Job: the first gear of a robot wrist drive, on the end of a servo motor.

The motor's shaft end is 14 mm in diameter and 20 mm long, up to a shoulder, with a 5 x 5 x 16 key standing 2 mm proud. An M5 screw and a 20 mm washer close the end. The mating wheel has 94 teeth of module 1.5, 20°, with a face 18 mm wide that starts 1 mm from the shoulder. Its teeth are cut 0.09 mm thin. Centres are 85.5 mm apart.

Torque reaches 36 Nm and reverses with every move; speed reaches about 2,700 rpm, in oil. The motor's bearings must take no pressing force when the gear goes on. Flanks stay as they come from hardening, because we have no gear grinder. Yearly need: 3,000, two for each robot.

The centre distance gives 20 teeth: (94 + 20) x 1.5 / 2 = 85.5 mm. The gear fills the whole 20 mm of shaft, so its mate's 18 mm face is covered with 1 mm to spare at each end.

Peak tooth force is 36 Nm / 15 mm = 2.4 kN, or 2,400 / (18 x 1.5 x 0.32) = 280 MPa at the root by Lewis. That peak and years of reversing call for case-hardened 16MnCr5. The blank is turned, broached, hobbed and hardened, and the bore is ground last.

To keep force off the motor, the gear is shrunk on. The bore is 0.011 mm under size; at 180 °C it grows by 0.026 mm and slips on. The key backs the friction.

The keyway points at a tooth, and at its corners 3.5 mm of metal remains to the tooth roots. The teeth are 0.05 mm thin, which with the wheel's 0.09 mm gives 0.14 mm of play. Hardening takes 0.11 mm of it at worst, so that distortion can't jam the mesh.

CAD program (CadQuery, mm):

```python
"""Motor pinion. The shoulder of the motor's shaft lies at z = 1, and the shaft's end at z = 21."""

from math import acos, cos, hypot, pi, radians, sin, sqrt, tan
import cadquery as cq

LEAD_IN = 0.8
SHRINK = 0.0008


def shrink(d):
    return round(SHRINK * d, 3)


def polar(r, angle):
    return r * cos(radians(angle)), r * sin(radians(angle))


MOTOR_TIP = 14
MOTOR_PINION = (1.5, 20, 1, 21, 0.05)  # module, teeth, start, end, thinning
MOTOR_KEY = (5, 5, 16)  # DIN 6885: width, height, length
KEY_SUNK = 3


def shaft(d, z0, z1, chamfer=0.6):
    """The profile of a step, with every outer corner broken."""
    r = d / 2
    return [(r - chamfer, z0), (r, z0 + chamfer), (r, z1 - chamfer), (r - chamfer, z1)]


def bore(d, z0, z1, chamfer=LEAD_IN):
    return [(d / 2 + chamfer, z0), (d / 2, z0 + chamfer), (d / 2, z1 - chamfer), (d / 2 + chamfer, z1)]


def blank(outside, inside):
    return cq.Workplane("XZ").polyline([*outside, *inside[::-1]]).close().revolve(360, (0, 0, 0), (0, 1, 0))


def tooth_gaps(module, teeth, start, end, thinning):
    """What the hob takes: 20 degree involute teeth, one of them on +x."""
    pitch = module * teeth / 2
    base, root, tip = pitch * cos(radians(20)), pitch - 1.25 * module, pitch + 1.1 * module

    def involute(r):
        return tan(acos(base / r)) - acos(base / r)

    def half(r):
        thickness = pi * module / 2 - thinning
        return (thickness / (2 * pitch) + involute(pitch) - involute(max(r, base))) * 180 / pi

    rolls = [sqrt(r**2 - base**2) for r in (base, pitch, tip)]
    flank = [hypot(base, roll) for roll in (rolls[0], (rolls[0] + 2 * rolls[1]) / 3, rolls[1], (rolls[1] + rolls[2]) / 2, rolls[2])]
    step = 360 / teeth
    gaps = cq.Workplane("XY", origin=(0, 0, start)).circle(tip + 2)
    for k in range(teeth):
        up, down = ([polar(r, k * step + side * half(r)) for r in (root, *flank)] for side in (-1, 1))
        gaps = gaps.lineTo(*up[0]) if k else gaps.moveTo(*up[0])
        gaps = (
            gaps.lineTo(*up[1])
            .threePointArc(up[2], up[3])
            .threePointArc(up[4], up[5])
            .lineTo(*down[5])
            .threePointArc(down[4], down[3])
            .threePointArc(down[2], down[1])
            .lineTo(*down[0])
        )
    return gaps.close().extrude(end - start)


def keyway_top(key, d):
    return d / 2 - KEY_SUNK + key[1] + 0.3


def keyway(key, d, start=-10):
    return cq.Workplane("XY", origin=(0, 0, start)).box(keyway_top(key, d), key[0], 70 - start, centered=(False, True, False))


module, teeth, start, end, thinning = MOTOR_PINION
bore_d = MOTOR_TIP - shrink(MOTOR_TIP)

wheel = (
    blank(shaft(module * (teeth + 2), start, end), bore(bore_d, start, end))
    .cut(tooth_gaps(*MOTOR_PINION))
    .cut(keyway(MOTOR_KEY, bore_d))
)

result = wheel
```
